Behind a slot in a cleaning robot's bumper sits an infrared receiver that looks for the charging dock, and this part closes the slot against dust and knocks, lets infrared through and hides what lies behind. The slot is about 43 mm long and 9 mm high with round ends; taking its middle as datum, the wall's inner face there is a cylinder of 172 mm radius about an upright axis, leaning inward 0.6° toward the top, and 6 mm of depth is free behind it when the bumper is pushed in. Production is 300,000 a year.

The pane goes in from inside, so a knock from outside pushes it against nothing but its bond; it therefore needs a generous margin to glue. It measures 50 × 16 mm, 3.5 mm more than the slot all round.

Its front follows the wall's curve and lean, so the glue line stays even. Its back is flat, which puts the mould's parting line on a plain face. That makes the pane 3.1 mm thick in the middle and 1.2 mm at the ends, well within the 6 mm of depth.

Polycarbonate takes knocks, and a black infrared-passing grade looks opaque while the beacon's light goes through. It is injection moulded, with 2° of draft on the edge.

The model, in build123d:

```python
"""Beacon window.

It is drawn in its place on the robot, with heights from the floor and radii from the robot's upright axis.
It is then moved so that the origin is the middle of its flat back, 3.1 behind the wall's inner face: X along the slot, Y up, Z outward.
"""

from build123d import *

BODY_R, SKIN = 175, 2.5
HEM = 23
EDGE = 78
CREST = 82
EDGE_R = 174.4
BEACON_Z, BEACON_SIZE = 62, (43, 9)
BEACON_BACK = 169
ALONG_Y = Plane.XZ


def polygon(*points, r=0.0):
    with BuildSketch() as sketch:
        Polygon(*points, align=None)
        if r:
            fillet(sketch.vertices(), r)
    return sketch.sketch


def oval(length, width, x=0.0, y=0.0, turn=0.0):
    with BuildSketch() as sketch:
        with Locations((x, y)):
            SlotOverall(length, width, rotation=turn)
    return sketch.sketch


def prism(outline, z0, z1, slope=0.0, on=Plane.XY):
    """The outline at z0, extruded to z1 and narrowing that way by the draft."""
    solids = []
    for face in outline.faces():
        solid = Solid.extrude(Pos(0, 0, z0) * face, (0, 0, z1 - z0))
        if slope:
            walls = [f for f in solid.faces() if abs(f.normal_at().Z) < 0.5]
            solid = solid.draft(walls, Plane((0, 0, z0), z_dir=(0, 0, z1 - z0)), slope)
        solids.append(on.location * solid)
    return Part(solids)


def spun(*profile, start=0.0, arc=360.0):
    """A profile of (r, z) revolved about Z."""
    return Rot(0, 0, start) * Solid.revolve((Plane.XZ * polygon(*profile)).face(), arc, Axis.Z)


def pad(outline, z0, z1, slope=0.0, on=Plane.XY):
    add(prism(outline, z0, z1, slope, on))


RIM_INSIDE = [(169.5, CREST - SKIN), (170, CREST - SKIN), (EDGE_R - SKIN, EDGE - 0.8), (BODY_R - SKIN, HEM)]


def inside_r(z):
    """Radius of the bumper's inner face at a height above the floor."""
    (r1, z1), (r0, z0) = RIM_INSIDE[-2:]
    return r0 + (r1 - r0) * (z - z0) / (z1 - z0)


def beacon_slot(grow=0.0):
    return oval(BEACON_SIZE[0] + 2 * grow, BEACON_SIZE[1] + 2 * grow, 0, BEACON_Z)


outline = beacon_slot(3.5)
z = BEACON_Z
back = BEACON_BACK

face = spun((0, z - 20), (inside_r(z - 20), z - 20), (inside_r(z + 20), z + 20), (0, z + 20), start=90)
with BuildPart() as pane:
    pad(outline, back, BODY_R, 2, ALONG_Y)
    add(face, mode=Mode.INTERSECT)
    add(ALONG_Y.location.inverse() * Pos(0, back, -z) * pane.part, mode=Mode.REPLACE)

result = pane.part
```
